This tray closes the underside of a microplate robot's upper arm, round the elbow motor and its plugs, against splashes and 70% ethanol at 4 to 40 °C. From the elbow axis, with y towards the tower and z up from the arm frame's underside, the motor is 35 mm across at y = 266.4 and hangs to z = −46; 3.4 mm holes through the frame's 5 mm floor at (±20, 225) and (0, 100) lead to M3 threads above it; the upper cover ends at z = −15, 76.4 mm wide at the elbow, 122 mm from y = 246 to its end at 287; the elbow collar is 74 mm across, and a carriage 51 mm wide meets the frame at y = 286. The forearm sweeps below within 245 mm of the elbow, its top at z = −26, a plate may lie at z = −51.1 when the arm is lowest, and 200 trays are needed a year.

Two things pass close under this tray, and they set its shape. Within 246 mm of the elbow it is shallow: its underside slopes from z = −18.7 to about −25.6, and the forearm swings below it. Behind that it drops to −49.5 round the motor.

The step between them has 3.9 mm, from the forearm's sweep at 245 to the motor at 248.9. A 1.8 mm wall leaves about 1 mm on each side. The floor is 2 mm thick, 1.5 mm below the motor and 1.6 mm above the plate. The outer walls are 2.5 mm.

I cast it in polyurethane in a soft mould, as 200 a year do not repay a steel one, and paint it. Three 10.5 mm bosses rise to the frame's underside, so the screws clamp on solid material. The heads sit deep in 6.5 mm bores, on 3 mm of plastic, out of the forearm's way.

The rim follows the upper cover with a 0.3 mm gap. A 52 mm opening at the back takes the carriage, and the front is cut round the collar.

The part in CadQuery (millimetres):

```python
"""Arm tray."""

import math
import cadquery as cq

LINK = 217
ROOT, ROOT_X, ARM_SEAM = 286, 61, -15
TRAY_Z = -49.5  # at the lower stop it clears an SBS plate in the nest
ELBOW_D = 74
COVER_SCREWS = [(-20, 225), (20, 225), (0, 100)]


def polar(r, angle):
    return r * math.cos(math.radians(angle)), r * math.sin(math.radians(angle))


def block(x0, x1, y0, y1, z0, z1):
    return cq.Workplane("XY").box(x1 - x0, y1 - y0, z1 - z0, centered=False).translate((x0, y0, z0))


def disc(d, z0, z1, at=((0, 0),)):
    return cq.Workplane("XY", origin=(0, 0, z0)).pushPoints(at).circle(d / 2).extrude(z1 - z0)


def arm_plan(z, inset):
    """The upper arm's outline: round at the elbow, widening to a square root."""
    r, x, back = ELBOW_D / 2 + 1.2 - inset, ROOT_X - inset, ROOT + 1 - inset / 3
    a = polar(r, -5.3)
    lean = math.atan2(x - a[0], 246 - a[1])
    t = 200 * math.tan(lean / 2)  # from the corner to the ends of its rounding
    bend = (x - t * math.sin(lean), 246 - t * math.cos(lean))
    return (
        cq.Workplane("XY", origin=(0, 0, z))
        .moveTo(-a[0], a[1])
        .threePointArc((0, -r), a)
        .lineTo(*bend)
        .tangentArcPoint((x, 246 + t), relative=False)
        .lineTo(x, back - 3)
        .tangentArcPoint((x - 3, back), relative=False)
        .lineTo(3 - x, back)
        .tangentArcPoint((-x, back - 3), relative=False)
        .lineTo(-x, 246 + t)
        .tangentArcPoint((-bend[0], bend[1]), relative=False)
        .close()
        .val()
    )


def arm_loft(z0, in0, z1, in1):
    return cq.Workplane(obj=cq.Solid.makeLoft([arm_plan(z0, in0), arm_plan(z1, in1)]))


def arm_hollow(z0, in0, z1, in1):
    return arm_loft(z0, in0 + 2.5, z1, in1 + 2.5).cut(block(-70, 70, ROOT - 2, 300, -60, 60))


def arm_belly(rise):
    """The room that the forearm swings through."""
    slope = cq.Plane(origin=(0, 0, rise - 18.7), xDir=(1, 0, 0), normal=(0, 0.028, 1))
    above = cq.Workplane(slope).rect(600, 600).extrude(100)
    return disc(2 * (LINK + 29 + rise), -70, 0).cut(above)


hollow = arm_hollow(TRAY_Z + 2, 1.5, ARM_SEAM, 0).cut(arm_belly(1.8))

tray = (
    arm_loft(TRAY_Z, 1.5, ARM_SEAM - 0.3, 0)
    .cut(hollow)
    .union(disc(10.5, -28, 0, COVER_SCREWS))
    .cut(arm_belly(0))
    .cut(block(-50, 50, -50, 14, -30, 0))
    .cut(disc(ELBOW_D + 1, -30, 0))
    .cut(block(-26, 26, ROOT - 5, 300, TRAY_Z + 2, 0))
    .cut(disc(3.4, -3, 12, COVER_SCREWS))
    .cut(disc(6.5, -33, -3, COVER_SCREWS))
)

result = tray
```
